- In an air-bearing spindle a thrust disc turns between two fixed bronze faces. This part holds those faces apart, and so sets both air films: 16 µm each.
- Datum: the upper bronze face and the spindle's axis.
- The disc is of 420 stainless steel, 154 mm in diameter and 20 mm thick, measured on each shaft. It turns at up to 6,000 rpm.
- Above: a bronze head, 166 mm in diameter. Below: a bronze ring that fills the housing's bore. Both are clamped against this part.
- Housing: 170 mm bore, with one 5 mm port, 10 mm below the datum, through which the disc's spent air leaves.
- The spindle warms in use, and the films must not change.
- It should fit at any angle.
- 40 a year, each matched to its shaft.

The length is what counts: disc plus two films, 20 + 2 × 0.016 = 20.032 mm. I grind both faces parallel to suit the measured disc, so the disc itself needs no tight thickness.

The steel is the disc's own, 420, so both grow alike. A spacer of 304 expands by about 6 × 10⁻⁶ per kelvin more; over 20 mm and 10 K that would add 1.2 µm to both films' 32. It is hardened before grinding, so clamping doesn't bruise its faces.

The bore is 156 mm, 1 mm clear of the disc. Only the lowest 5 mm of the outside fits the housing, at 169.94 mm, and centres the part. Above that it narrows to 166 mm and leaves a ring-shaped room 2 mm wide. Four radial holes of 4 mm lead the spent air into it, and so to the port at any angle. Their 50 mm² is well above the port's 20 mm².

CAD program (CadQuery, mm):

```python
"""Thrust spacer. Of the shaft's steel, and ground to its thrust disc plus both air films, which so stay the same as the spindle warms.
Origin: on the axis, in its lower face, 20.032 below the upper bronze face; z is up."""

import cadquery as cq

AIR_FILM = 0.016
THRUST_D = 154
THRUST_T = 20
BUSH_HEAD = (166, 14)
VENT_D = 4
VENT_ANGLES = range(45, 360, 90)
THRUST_SEAT = 170
SPACER_BORE, SPACER_H, SPACER_RIM = THRUST_D + 2, THRUST_T + 2 * AIR_FILM, 5
JACKET_PLAY = 0.06


def turned(profile):
    """A profile of (diameter, z), revolved about z."""
    points = [(d / 2, z) for d, z in profile]
    return cq.Workplane("XZ").polyline(points).close().revolve(360, (0, 0, 0), (0, 1, 0))


rim, waist = THRUST_SEAT - JACKET_PLAY, BUSH_HEAD[0]
part = turned([
    (SPACER_BORE + 1, 0), (rim - 1, 0), (rim, 0.5), (rim, SPACER_RIM),
    (waist, SPACER_RIM + 2.5), (waist, SPACER_H - 0.5), (waist - 1, SPACER_H),
    (SPACER_BORE + 1, SPACER_H), (SPACER_BORE, SPACER_H - 0.5), (SPACER_BORE, 0.5),
])

vent = cq.Workplane("YZ", origin=(0, 0, THRUST_T / 2)).circle(VENT_D / 2).extrude(THRUST_SEAT / 2)
for angle in VENT_ANGLES:
    part = part.cut(vent.rotate((0, 0, 0), (0, 0, 1), angle))

result = part
```
